Our fighting robot needs a head. It holds no electronics and doesn't move; its job is to give the machine a face that the audience can read from the back row.

It stands on a flat 2 mm shelf, 46 mm wide. Two 2.4 mm holes in the shelf, on the middle line and 13 mm apart front to back, take 2.2 × 6.5 mm thread-forming screws from below. From the front hole, the shelf goes on 16 mm forward, and 24 mm back to an opening. Battery leads rise on one side, so stay within 22 mm of the middle line. The height limit leaves 76 mm above the shelf.

Expect knocks: take 50 N at the very top. We make five a year, painted white.

The shape is all facets, undercuts and slits, and only five are made, so it is printed in PA12 and painted.

A helmet with a crest sits over a narrower mask and neck, with cheek pieces and a collar. The deep steps between them throw shadows that show from far away. The head is about 33 mm high and 34 mm wide over the collar, which keeps it clear of the leads.

It is hollow to save mass. The hollow opens through the neck in a 7 mm square between the two screws, where the powder falls out and the shelf then hides it.

The screws cut into 1.7 mm pilot holes, 6.5 mm deep, in solid neck. A 50 N knock at the top pulls one screw with at most 50 × 33.5 / 13 = 129 N, about 7 MPa over its full threads.

CAD program (build123d, mm):

```python
"""Head. It stands on the shelf at z = 0 and faces -y; the origin is on the middle line, 7 mm behind the front screw hole."""

import math
from build123d import *

TAPPING_PILOT = 1.7
HEAD_SCREWS = [(0, -7), (0, 6)]
SIDES = {-1: "right", 1: "left"}


def sin(degrees):
    return math.sin(math.radians(degrees))


def wrapped(*circles):
    """The face inside a band laid anticlockwise round circles (x, y, r); r is negative in a hollow, and left out at a sharp corner."""
    circles = [(Vector(c[0], c[1]), c[2] if len(c) > 2 else 0) for c in circles]
    runs = []
    for (a, ra), (b, rb) in zip(circles, circles[1:] + circles[:1]):
        way = (b - a).normalized().rotate(Axis.Z, math.degrees(math.asin((ra - rb) / (b - a).length)))
        out = Vector(way.Y, -way.X)
        runs.append((a + out * ra, b + out * rb, way, rb))
    edges = []
    for (start, end, way, r), following in zip(runs, runs[1:] + runs[:1]):
        if (end - start).length > 1e-6:
            edges.append(Edge.make_line(start, end))
        if r:
            edges.append(Edge.make_tangent_arc(end, way, following[0]))
    return Face(Wire(edges))


def outline(*corners, r=0):
    """The face inside corners (x, y), each rounded by r, or by its own third number."""
    if sum(a[0] * b[1] - a[1] * b[0] for a, b in zip(corners, corners[1:] + corners[:1])) < 0:
        corners = corners[::-1]
    circles = []
    for before, corner, after in zip(corners[-1:] + corners[:-1], corners, corners[1:] + corners[:1]):
        at, radius = Vector(*corner[:2]), corner[2] if len(corner) > 2 else r
        back, on = (Vector(*before[:2]) - at).normalized(), (Vector(*after[:2]) - at).normalized()
        centre = at + (back + on).normalized() * (radius / sin(back.get_angle(on) / 2))
        circles.append((centre.X, centre.Y, math.copysign(radius, on.cross(back).Z)))
    return wrapped(*circles)


def both_sides(*half):
    """Corners on the +x side, followed by their mirror images."""
    return [*half, *((-c[0], *c[1:]) for c in reversed(half) if c[0])]


def faceted(plane, *rows, r=0, ruled=True):
    """A solid that runs from row to row, straight or in one curve; a row is its distance along the plane's normal, then its corners."""
    return Solid.make_loft([plane.offset(at) * outline(*corners, r=r).outer_wire() for at, *corners in rows], ruled=ruled)


UP = (Align.CENTER, Align.CENTER, Align.MIN)

with BuildPart() as head:
    add(faceted(Plane.XY,  # helmet
                (14, *both_sides((0, -18), (6, -15), (11.5, -6), (12.5, 8), (7, 19))),
                (19, *both_sides((0, -15.5), (5, -13), (11, -4), (12.5, 9), (7, 19.5))),
                (26, *both_sides((0, -10), (4, -8.5), (8.5, -1), (9.5, 9), (5, 16))),
                (30, *both_sides((0, -4), (3, -3.5), (5, 1), (5, 7), (3, 11))), r=2, ruled=False))
    add(faceted(Plane.YZ,  # crest
                *[(x, (-19, 26 - drop), (-3, 33.5 - drop), (7, 32.5 - drop), (18, 24 - drop), (0, 20), (-9, 22), (-16, 24)) for x, drop in ((-4, 1), (-2, 0), (2, 0), (4, 1))], r=0.5))
    with Locations(Location((0, -17.2, 24.6), (35, 0, 0))):  # sight in the crest's tip
        Box(5, 1.6, 3, mode=Mode.SUBTRACT)
    add(faceted(Plane.XY,  # mask and neck
                (1, *both_sides((0, -9), (4, -7), (6, 0), (6, 12))),
                (5, *both_sides((0, -13), (6, -9), (8, 0), (8, 14))),
                (11.5, *both_sides((0, -14), (7, -9.5), (8, 0), (8, 14))),
                (12, *both_sides((0, -12), (6.5, -8), (8, 0), (8, 14))),
                (15, *both_sides((0, -12), (6.5, -8), (8, 0), (8, 14)))))
    with BuildSketch():
        add(outline(*both_sides((8, -22.5), (10, -15), (15, -12), (17, 15)), r=1))
    extrude(amount=1.5)
    add(faceted(Plane.XY, (1, *both_sides((8, -22), (9, -15))), (4.5, *both_sides((7, -19.5), (8, -15.5))), r=0.5))  # gorget
    with Locations(Location((0, -20.6, 2.8), (54, 0, 0))):  # and the stud on it
        Cylinder(1.5, 1.4)
    for side in SIDES:
        add(faceted(Plane.YZ,  # cheek
                    (side * 5, (-8, 5), (-8, 14.5), (11, 17), (12, 10), (0, 5)),
                    (side * 9.5, (-7, 5.5), (-7, 14.5), (11, 17), (12, 10), (0, 5.5)),
                    (side * 12.8, (0, 9), (0, 14.5), (9, 16.5), (10, 11), (4, 8.5))))
        add(faceted(Plane.YZ,  # collar
                    (side * 12, (-9, 1), (-9, 4), (6, 8), (14, 10.5), (14, 1)),
                    (side * 16.5, (-1, 1), (-1, 4), (7, 8), (14, 10), (14, 1)), r=0.8))
    with BuildSketch(Plane.YZ.offset(10.4), Plane.YZ.offset(-13.4)):  # slit over each ear
        with Locations((-1, 17)):
            SlotOverall(5, 1, rotation=100)
    extrude(amount=3, mode=Mode.SUBTRACT)
    add(faceted(Plane.XY,  # hollow, open through the neck
                (0, *both_sides((3.5, -4), (3.5, 3))),
                (8, *both_sides((5.5, -4), (5.5, 3))),
                (12, *both_sides((5, -7), (6, 12))),
                (16, *both_sides((5, -8), (6, 12))),
                (19, *both_sides((5.5, -9), (8, 13))),
                (25.5, *both_sides((3.5, -6), (6, 11))), r=2), mode=Mode.SUBTRACT)
    with Locations(*HEAD_SCREWS):
        Cylinder(TAPPING_PILOT / 2, 6.5, align=UP, mode=Mode.SUBTRACT)

result = head.part
```
